Needed: 40,000 springs a year for skateboard steering. Each one sits round a 9.53 mm pin between a dished washer and a metal ring, and pushes the ring back to level after a lean.

Datum is the washer's floor. The floor is 19.1 mm across and curves up at a 3 mm radius to a lip 1.8 mm high, 24.6 mm across inside. The ring's seat is 13.25 mm above the floor and 25.2 mm across, with a wall about 2 mm deep; a 15 mm hole goes through its middle. The ring rocks up to 19° about its own centre, 2 mm above the seat.

The rider sets a light squeeze with a nut, about 0.75 mm on this piece, and it must never go slack when level. A landing adds 0.8 kN along the pin. It has to work in the wet and without grease.

At full rock the ring's edge dips about 4 mm (12.5 mm × sin 19°) into a 13.25 mm height, some 30%. Only a rubber takes that and springs back, so I pour and cure polyurethane at 90A. The landing adds roughly 2.5 MPa over the ring's seat.

The piece is made 14 mm high, which gives the 0.75 mm squeeze in the 13.25 mm space. It is nearly a cylinder, since a full section is the firmest that fits: 24.7 mm at the washer, growing to 25 mm. The top 3.8 mm is a straight band that enters the ring's seat and keeps the ring centred.

The foot has a 3 mm rounded edge to match the dish, and the top edge has 1.5 mm. The bore starts at 9.7 mm, just over the pin, and opens by 0.75° a side so that the moulding pin draws out.

The model, in CadQuery:

```python
"""Barrel bushing."""

import cadquery as cq
from math import radians, tan

BLEND_R = 1.5
BUSHING_D = 25
BARREL_END_D = 24.7
BUSHING_BORE = 9.7
BUSHING_R = 3
BARREL_H = 13.25
PRELOAD = 0.75
BAND_H = 3.8
PIN_DRAFT = 0.75  # of the bushings' bore
cup_d = BARREL_END_D
height = BARREL_H

top = height + PRELOAD
bushing = (
    cq.Workplane("XZ")
    .polyline([
        (BUSHING_BORE / 2, 0),
        (cup_d / 2, 0),
        (BUSHING_D / 2, top - BAND_H),
        (BUSHING_D / 2, top),
        (BUSHING_BORE / 2 + top * tan(radians(PIN_DRAFT)), top),
    ])
    .close()
    .revolve(360, (0, 0, 0), (0, 1, 0))
    .faces("<Z").edges(cq.selectors.RadiusNthSelector(-1)).fillet(BUSHING_R)
    .faces(">Z").edges(cq.selectors.RadiusNthSelector(-1)).fillet(BLEND_R)
)

result = bushing
```
